- Pivot pin between a hinge arm and one of its links; each hinge has two.
- From the arm's midplane, its outer faces are at ±8 mm and its inner faces at ±7. Both sides have 2.6 mm holes.
- The link or its bush fills 13.8 mm of the space between and must turn freely.
- Load: 640 N square to the pin, plus 30 N along it.
- One pin folds into the rounded end of a door cup, so its ends must stay within ±9.5 mm.
- It must never work loose in 40,000 cycles. Yearly need: 6 million.

A pin that is never taken out can be a plain rivet. With the link filling the arm, the load is mainly shear: 640 / (2 × 4.9 mm²) = 65 MPa on 2.5 mm wire. That needs no hardening, and the tail must stay soft enough to spread.

I head it cold from 23MnB4 wire and nickel plate it. The shank runs the arm's full 16 mm. The head is 3.8 mm across and 0.8 mm high, and the tail is spread at assembly to 3.4 × 0.5 mm; both cover the 2.6 mm holes. Over its ends the rivet measures 17.3 mm and reaches 8.8 mm from the midplane, inside the cup's limit. Both ends have rounded edges.

The ends bear on the arm's outer faces, and spreading must stop before it draws the sides in on the link.

The model, in FreeCAD:

```python
"""Rivet."""

import FreeCAD as App
import Part
from FreeCAD import Vector

PIN_D = 2.5
ARM_W = 16
HEAD_D, HEAD_H, TAIL_D, TAIL_H, EDGE_R = 3.8, 0.8, 3.4, 0.5, 0.35


def spread_tail():
    """The rivet's tail as it is spread, from z = 0 down."""
    tail = Part.makeCylinder(TAIL_D / 2, TAIL_H, Vector(0, 0, -TAIL_H))
    bottom_edge = min(tail.Edges, key=lambda e: e.CenterOfMass.z)
    return tail.makeFillet(EDGE_R, [bottom_edge])


pin = Part.makeCylinder(PIN_D / 2, ARM_W, Vector(0, 0, -ARM_W / 2))

head = Part.makeCylinder(HEAD_D / 2, HEAD_H, Vector(0, 0, ARM_W / 2))
top_edge = max(head.Edges, key=lambda e: e.CenterOfMass.z)
head = head.makeFillet(EDGE_R, [top_edge])

tail = spread_tail().translated(Vector(0, 0, -ARM_W / 2))

rivet = pin.multiFuse([head, tail]).removeSplitter()

result = rivet
Part.show(result)
```
